This is the upper housing of a countertop cotton candy machine, with mains wiring inside; heights are from the table, plan positions in mm from the spindle axis, with y to the back. A bottom cover meets it at height 15, its lip rising to 17, and four 2.9 mm tapping screws come up at (±52, −88) and (±39, 67) to boss ends at heights 50.5 and 59; a frame of radius 87.5 sits on top at height 71 with six such screws on radius 84, every 60° from 30°, and its underside parts fill radius 71. It also takes a rocker switch at the front (keyed 20 mm hole, 23 mm bezel, 22 mm deep) and at one side a cord bushing (12 mm hole, flats 10.8 apart, 2.4 mm grip, 15 mm head) pulled with 60 N, may reach 180 mm forward and 130 mm elsewhere, and is needed 100,000 times a year from a mould with one slide at most.

Mains wiring inside calls for a flame-retardant plastic, so I mould the shell in PP V0 with 2 mm walls. The outline is an egg: about 103 mm to the sides and 147.5 mm to the front at the seam, drawing in to 88.5 mm at the deck. The long front gives the switch its depth.

The switch sits on a raised oval pad tilted 32°, whose flat top is 26 mm across for the 23 mm bezel. The bushing gets a flat 16 mm seat, and its hole is true to size at the inner edge, where both barbs catch against the 60 N pull. This hole takes the one slide.

A deck opening of radius 72 clears the frame's underside parts. The screws go into 6.2 mm bosses with 2.3 mm pilot holes, and a rebate inside the lower edge receives the cover's lip.

The model, in CadQuery:

```python
"""Base shell."""

import math
import cadquery as cq

WALL, DRAFT = 2, 1
SEAM_Z = 15
LIP_Z = 17
DECK_Z = 71
DECK_OPENING_R = 72
FRONT_R, SIDE_R, DECK_R = 147.5, 101, 88.5  # the base's reach from the spindle at the seam, and at its top
FRONT_CURVE = [(FRONT_R, SEAM_Z), (FRONT_R - 0.4, 39.5), (DECK_R, DECK_Z)], 6  # conic: three corners (r, z), and its fullness
SIDE_CURVE = [(SIDE_R, SEAM_Z), (SIDE_R - 0.7, 53), (DECK_R, DECK_Z)], 1
BULGE = [1, 0.96, 0.84, 0.48, 0.13, 0, 0.01, 0.07, 0.09, 0.1]  # share of the front's reach, each 20 degrees from front to back
BASE_SECTIONS = 21
PAD_ROWS = [(0, 13, 13, 0), (1.2, 23, 17, 0.5), (3, 33, 21.5, 1.5), (6, 42.5, 26, 3), (9.5, 50, 29.5, 4.5),
            (13.5, 55, 31.5, 7), (18, 57, 32, 9.5)]  # switch pad: depth, half axes, shift uphill
SWITCH_AT = cq.Location((0, -127.5, 55.5), (1, 0, 0), 32)
SWITCH_HOLE, KEYWAY_W, KEYWAY_R = 20, 2.2, 11  # standard keyed hole of a round rocker switch
BUSH_ANGLE, BUSH_R, BUSH_Z, BUSH_RISE = 18, 97.3, 49, 13
BUSH_AT = (
    cq.Location((0, 0, 0), (0, 0, 1), BUSH_ANGLE)
    * cq.Location((BUSH_R, 0, BUSH_Z), (0, 1, 0), 90 - BUSH_RISE)
    * cq.Location((0, 0, 0), (0, 0, 1), 90)
)
BUSH_HOLE, BUSH_FLATS, BUSH_SEAT_D = 12, 10.8, 16  # standard hole of a strain relief bushing for a 6 mm cord
BUSH_PANEL = 2.4
BOSS_D = 6.2
PILOT_D = 2.3
PILOT_L = 10
COVER_SCREWS = [(-52, -88, 50.5), (52, -88, 50.5), (-39, 67, 59), (39, 67, 59)]  # x, y and height of each boss's lower end
FRAME_BOSS_L = 8
SCREW_R, SCREW_ANGLES = 84, range(30, 360, 60)


def two_flats(plane, d, across):
    """A circle with two flats that face along x."""
    x = across / 2
    y = math.sqrt((d / 2) ** 2 - x**2)
    return (
        cq.Workplane(plane)
        .moveTo(x, -y)
        .lineTo(x, y)
        .threePointArc((0, d / 2), (-x, y))
        .lineTo(-x, -y)
        .threePointArc((0, -d / 2), (x, -y))
        .close()
    )


def polar(r, angles):
    return [(r * math.cos(math.radians(a)), r * math.sin(math.radians(a))) for a in angles]


def outline(z, front, side):
    """The egg-shaped outline of the base at one height."""
    shares = BULGE[::-1] + BULGE[1:-1]
    points = [
        cq.Vector(*polar(side + (front - side) * share, [90 + 360 * k / len(shares)])[0], z)
        for k, share in enumerate(shares)
    ]
    edge = cq.Edge.makeSpline(points, periodic=True, parameters=list(range(len(points) + 1)))
    return cq.Wire.assembleEdges([edge])


def band(z0, inset0, z1, inset1):
    """A drafted slab that lies so far inside the seam's outline at two heights."""
    sections = [outline(z, FRONT_R - inset, SIDE_R - inset) for z, inset in ((z0, inset0), (z1, inset1))]
    return cq.Workplane(obj=cq.Solid.makeLoft(sections))


def conic(curve, t):
    """The point (r, z) of an upright curve at t from 0 to 1, and its derivative there."""
    corners, fullness = curve
    p0, p1, p2 = (cq.Vector(r, z) for r, z in corners)
    w0 = 1 - t + fullness * t
    w1 = fullness * (1 - t) + t
    w = (1 - t) * w0 + t * w1
    a = p0 + (p1 - p0) * (fullness * t / w0)
    b = p1 + (p2 - p1) * (t / w1)
    return a + (b - a) * (t * w1 / w), (b - a) * (2 * w0 * w1 / w**2)


def travel(curve, t):
    """The length of an upright curve up to t, by four-point Gauss integration."""
    nodes = [(0.8611363115940526, 0.3478548451374538), (0.3399810435848563, 0.6521451548625461)]
    return t / 2 * sum(
        weight * conic(curve, t / 2 * (1 + side * x))[1].Length for x, weight in nodes for side in (-1, 1)
    )


def height_at(curve, share):
    """The height that an upright curve reaches after a share of its length."""
    target = share * travel(curve, 1)
    low, high = 0.0, 1.0
    for _ in range(50):
        middle = (low + high) / 2
        if travel(curve, middle) < target:
            low = middle
        else:
            high = middle
    return conic(curve, (low + high) / 2)[0].y


def reach(curve, z, inset):
    """The radius of an upright curve at height z, for a skin that lies so far inside it."""
    corners, fullness = curve
    a, b, c = (corner[1] - z for corner in corners)
    b *= fullness
    t = -a / (b - a + math.sqrt(b * b - a * c))
    point, derivative = conic(curve, t)
    return point.x - inset / derivative.normalized().y


def base_body(inset):
    """The solid base with its switch pad, so far inside the outer skin."""
    heights = [round(height_at(FRONT_CURVE, k / (BASE_SECTIONS - 1)), 3) for k in range(BASE_SECTIONS)]
    sections = [outline(z, reach(FRONT_CURVE, z, inset), reach(SIDE_CURVE, z, inset)) for z in heights]
    body = cq.Workplane(obj=cq.Solid.makeLoft(sections))
    if inset:
        body = body.cut(
            cq.Workplane(origin=(0, 0, DECK_Z - inset)).box(400, 400, 50, centered=(True, True, False))
        )
    rows = [
        cq.Workplane(cq.Plane(SWITCH_AT * cq.Location((0, shift, -depth - inset))))
        .ellipse(across - inset * depth / 16, along - inset * depth / 16)
        .val()
        for depth, across, along, shift in PAD_ROWS
    ]
    return body.union(cq.Workplane(obj=cq.Solid.makeLoft(rows)))


def bushing_hole():
    """Square to the seat and true to size at its inner edge, where both barbs catch."""
    edge = two_flats(cq.Plane(BUSH_AT * cq.Location((0, 0, -BUSH_PANEL))), BUSH_HOLE, BUSH_FLATS)
    face = cq.Face.makeFromWires(edge.val())
    hole = edge.extrude(4)
    slide = cq.Vector(*polar(1, [BUSH_ANGLE])[0], 0)
    for amount in (4, -4):  # under the head its lower side runs level, with the mould's slide
        hole = hole.union(cq.Workplane(obj=cq.Solid.extrudeLinear(face, slide * amount)))
    return hole


# flat seat for the bushing
seat = cq.Solid.makeCone(
    BUSH_SEAT_D / 2 + WALL, BUSH_SEAT_D / 2, WALL, cq.Vector(0, 0, -WALL), cq.Vector(0, 0, 1)
).moved(BUSH_AT)

shell = (
    base_body(0)
    .union(cq.Workplane(obj=seat))
    .cut(base_body(WALL))
    .cut(band(SEAM_Z - 1, 0.85, LIP_Z, 0.95))  # rebate for the cover's lip
)

# screw bosses
bosses = cq.Workplane()
for x, y, z in COVER_SCREWS + [(x, y, DECK_Z - FRAME_BOSS_L) for x, y in polar(SCREW_R, SCREW_ANGLES)]:
    bosses = bosses.union(
        cq.Workplane(origin=(x, y, z)).circle(BOSS_D / 2).extrude(DECK_Z - z, taper=-DRAFT)
    )
shell = shell.union(bosses.intersect(base_body(WALL / 2)))

pilots = [(p, 1) for p in COVER_SCREWS] + [((x, y, DECK_Z), -1) for x, y in polar(SCREW_R, SCREW_ANGLES)]
for p, way in pilots:
    pilot = cq.Solid.makeCone(
        PILOT_D / 2 + 0.08, PILOT_D / 2 - 0.1, PILOT_L, cq.Vector(*p), cq.Vector(0, 0, way)
    )
    shell = shell.cut(cq.Workplane(obj=pilot))

switch_plane = cq.Plane(SWITCH_AT)
shell = (
    shell
    .cut(cq.Workplane(origin=(0, 0, DECK_Z)).circle(DECK_OPENING_R).extrude(WALL, both=True))
    .cut(cq.Workplane(switch_plane).circle(SWITCH_HOLE / 2).extrude(4, both=True))
    .cut(cq.Workplane(switch_plane).box(KEYWAY_W, KEYWAY_R, 8, centered=(True, False, True)))
    .cut(bushing_hole())
)

result = shell
```
